An operator takes the glue valve off the head for cleaning, and the needle must come back within 0.1 mm. This part stays with the valve and joins it to the head's slide plate. Datum: the upper of two 4 mm dowels that stand 5 mm out of the plate, 34 mm apart on a vertical line. The plate has M4 threads 19 mm to each side of the datum. The valve is 24 mm wide, with M4 threads 7 mm deep in its back, 20 and 45 mm below the datum; its needle ends 78 mm below. Payload is 2 kg, and acceleration 3 m/s². Silicone gets on everything here. 40 are made a year.

Position and fastening are kept apart: the dowels locate, the screws only hold. The two dowel holes are 4.02 mm. With 0.01 mm of play to each side at both dowels, the needle's tip can shift 0.01 + 0.02 x 44 / 34 = 0.04 mm.

The part is a T-shaped plate, 6 mm thick, so the dowels end 1 mm below its front and do not touch the valve. The crossbar, 48 x 12, brings its two screws out beside the 24 mm valve, where a key reaches them with the valve in place. The stem is 30 wide and runs 68 mm down. Two countersunk M4 screws enter it from behind and lie flush, so it sits flat on the slide plate.

It is milled from 6061-T6, with 3.2 mm radii in the inner corners for the cutter, and anodised, so that it stands being scraped clean.

The part in build123d (millimetres):

```python
"""Valve holder. Lies on its back: the origin is the datum, on the slide plate's face; x runs down the head, and z toward the valve."""

from build123d import *

DOWEL = (4, 12)
LOOSE = 0.02
VALVE_HOLE_Y = 19
HOLDER_T, HOLDER_W, HOLDER_L, HOLDER_EAR, HOLDER_SCREWS = 6, 30, 68, (48, 12), (20, 45)
HOLDER_DOWELS = (0, 34)  # bring the needle back to its place after cleaning
CLEAR = {3: 3.4, 4: 4.5, 5: 5.5, 6: 6.6, 8: 9}
LEAD_IN = 0.5
UP = (0, 0, 1)
DOWN = (0, 0, -1)
BOTH = (-1, 1)
CUT = Mode.SUBTRACT


def at(point, way=UP, along=None):
    return Plane(origin=point, z_dir=way, x_dir=along).location


def spots(points, way=UP, along=None):
    return [at(p, way, along) for p in points]


def pegs(points, way, d, length, mode=Mode.ADD):
    with Locations(*spots(points, way)):
        Cylinder(d / 2, length, align=(Align.CENTER, Align.CENTER, Align.MIN), mode=mode)


def drill(points, way, d, depth):
    """Holes into the face that looks along way."""
    pegs(points, -Vector(way), d, depth, CUT)


def bevel(points, way, d, size=LEAD_IN):
    with Locations(*spots(points, way)):
        Cone(d / 2, d / 2 + size, size, align=(Align.CENTER, Align.CENTER, Align.MAX), mode=CUT)


def countersink(points, way, m, depth):
    drill(points, way, CLEAR[m], depth)
    bevel(points, way, CLEAR[m], (2.24 * m - CLEAR[m]) / 2)


with BuildPart() as holder:
    with BuildSketch() as outline:
        Rectangle(HOLDER_EAR[1], HOLDER_EAR[0])
        Rectangle(HOLDER_L, HOLDER_W, align=(Align.MIN, Align.CENTER))
        fillet([v for v in outline.vertices() if abs(v.X - HOLDER_EAR[1] / 2) + abs(abs(v.Y) - HOLDER_W / 2) < 0.01], 3.2)
    extrude(amount=HOLDER_T)
    drill([(0, s * VALVE_HOLE_Y, HOLDER_T) for s in BOTH], UP, CLEAR[4], HOLDER_T)
    countersink([(x, 0, 0) for x in HOLDER_SCREWS], DOWN, 4, HOLDER_T)
    drill([(x, 0, 0) for x in HOLDER_DOWELS], DOWN, DOWEL[0] + LOOSE, HOLDER_T)

result = holder.part
```
